A cabinet's service hatch, about 0.5 kg with its fan, is held by two M3 screws along its top edge and two along its bottom edge, and each pair needs something to screw into. The part spans the 286 mm between a steel upright and a steel post, directly behind a 1.5 mm skin, with the screws 33 and 255 mm from its left end. The edge of the skin's opening runs 10 mm beyond the line of screws, with a 1 mm gap round the hatch that should not show the inside. The hatch is opened for service only; 200 parts a year.

Flat steel bar, 25 x 4 mm, is sawn to 286 mm and welded at both ends to the upright and the post. With so light a hatch, the thread sets the thickness: 4 mm gives an M3 screw eight pitches, so a plain tapped hole will stand repeated opening.

The bar is centred on the screws. Its 25 mm height therefore reaches 12.5 mm beyond them, laps the edge of the skin's opening by 2.5 mm and backs the 1 mm gap there. A 20 mm bar would end flush with that edge, and welded 0.5 mm off it would show a 0.5 mm slit. Being flat, it leaves the space behind the hatch free. The two threads are made in a jig once the frame is welded, so that they line up with the hatch's holes.

The two bars hide the gap only along the hatch's top and bottom: between them it stays open for 333 mm down each side. The skin's designer is therefore asked for two strips of 1.5 mm sheet, 20 mm wide, one down each side. They are bonded behind the skin once it is on, and cut to fit between the bars. Of their width, 5 mm stands into the opening, which backs the gap and 4 mm of the hatch; the other 15 mm has room behind the skin, which runs on for 23 mm to the upright and 21 mm to the post. Without these strips the sides show the inside.

CAD program (CadQuery, mm):

```python
"""Hatch bar, seen from outside: x runs to the right from the cabinet's middle, so the bar's left end is at x = -434; y is up from the line of screws, and z = 0 is the face against the skin."""

import cadquery as cq

TOWER_X = 151
TUBE = 30
CHEEK_T = 3
POST_OUT = TOWER_X - CHEEK_T
RAIL_SCREWS = (167, 308, 449)
HATCH_X = -290
HATCH_W = 240
HATCH_SCREW_IN = 9

HATCH_BAR = (-RAIL_SCREWS[-1] + TUBE / 2, -POST_OUT, 25, 4)  # laps the edge of the skin's opening, 10 from the screws, by 2.5

x0, x1, high, thick = HATCH_BAR
bar = (
    cq.Workplane("XY", origin=(x0, 0, -thick))
    .box(x1 - x0, high, thick, centered=(False, True, False))
    .faces(">Z")
    .workplane(origin=(HATCH_X, 0, 0))
    .rarray(HATCH_W - 2 * HATCH_SCREW_IN, 1, 2, 1)
    .hole(3)
)

result = bar
```
